- Closes the rear of an air cylinder and is the piston's rear stop. All z from the housing's rear face.
- Seat: 52 H9 bore, ending at a shoulder at z 9.1 that opens to 50.8.
- Behind it: a snap ring from z 2.5 to 4, 48.9 inside, which takes the whole load.
- Seal: a 48.7 × 1.8 O-ring round the rim.
- Piston: lands at z 9 on a pad 20 across and stays pressed there with up to 1,086 N.
- A customer's flat spigot fills the bore from z 0 to 2.
- 0.6 MPa on the front face, 1,274 N in all.
- For service it comes out rearward, against the seal's grip, with nothing to push on from inside.
- One per gripper, 2,000 a year.

This is a round plate with a seal groove, so I turn it from 6061-T6 bar and anodise it. It is 51.9 across and 5 thick, filling the room between snap ring and piston, with 0.1 mm left to the shoulder so that the ring can seat.

The piston resting on the middle is the harder load. For a solid plate resting on its rim, 1.5 × 1,086 / (π × 5²) × (1.3 ln 2.6 + 1) = 46 MPa, a fifth of yield. Air pressure alone gives about 20 MPa.

To draw the cap out I want a thread, but it must not pierce the plate. A hub 20 across stands back inside the snap ring to z 2.2, just clear of the spigot, and gives depth for a blind M4. The drill's point stops 1.2 mm short of the front face. The O-ring's groove is 49.1 across and 2.4 wide, and the rim's edges are broken by 0.3.

The part in FreeCAD (millimetres):

```python
"""Rear cap."""

import math

import FreeCAD as App
import Part
from FreeCAD import Vector

BREAK = 0.3  # broken edges
CLIP_Z, CLIP_T = 2.5, 1.5  # flat-wire snap ring SB 52, for a bore of 52
CAP_D, CAP_T = 51.9, 5
CAP_Z = CLIP_Z + CLIP_T
HUB_D, HUB_Z = 20, 2.2  # the cap's hub stands inside the circlip, clear of the user's spigot
PULLER_THREAD, PULLER_THREAD_L, PULLER_DRILL, PULLER_DRILL_L = 4, 3.5, 3.3, 4.6  # blind M4 to draw the cap out by
CAP_GROOVE = (49.1, 2.4, 7)


def turned(points):
    """The solid turned about Z from a closed outline of (radius, z) points."""
    outline = Part.makePolygon([Vector(r, 0, z) for r, z in points + points[:1]])
    return Part.Face(outline).revolve(Vector(0, 0, 0), Vector(0, 0, 1), 360)


def groove_points(groove, land_d):
    """A seal groove's corners in a turned profile, from the rear forward."""
    d, width, z = groove
    return [(land_d / 2, z - width / 2), (d / 2, z - width / 2), (d / 2, z + width / 2), (land_d / 2, z + width / 2)]


def drilled(d, depth, thread, thread_l):
    """What a 118 degree drill takes out below z = 0, with its thread."""
    point = d / 2 / math.tan(math.radians(59))
    mouth = thread / 2
    return turned([(0, -depth - point), (d / 2, -depth), (d / 2, -thread_l), (mouth, -thread_l), (mouth, 0), (0, 0)])


def cap_rear():
    """The turned outline from the hub's face outward to the rim."""
    hub, rim = HUB_D / 2, CAP_D / 2
    return [(hub - BREAK, HUB_Z), (hub, HUB_Z + BREAK), (hub, CAP_Z - BREAK), (hub + BREAK, CAP_Z), (rim - BREAK, CAP_Z), (rim, CAP_Z + BREAK)]


rim, front = CAP_D / 2, CAP_Z + CAP_T
cap = turned([(0, HUB_Z), *cap_rear(), *groove_points(CAP_GROOVE, CAP_D), (rim, front - BREAK), (rim - BREAK, front), (0, front)])

puller = drilled(PULLER_DRILL, PULLER_DRILL_L, PULLER_THREAD, PULLER_THREAD_L)
puller.rotate(Vector(0, 0, 0), Vector(1, 0, 0), 180)
puller.translate(Vector(0, 0, HUB_Z))

result = cap.cut(puller)
Part.show(result)
```
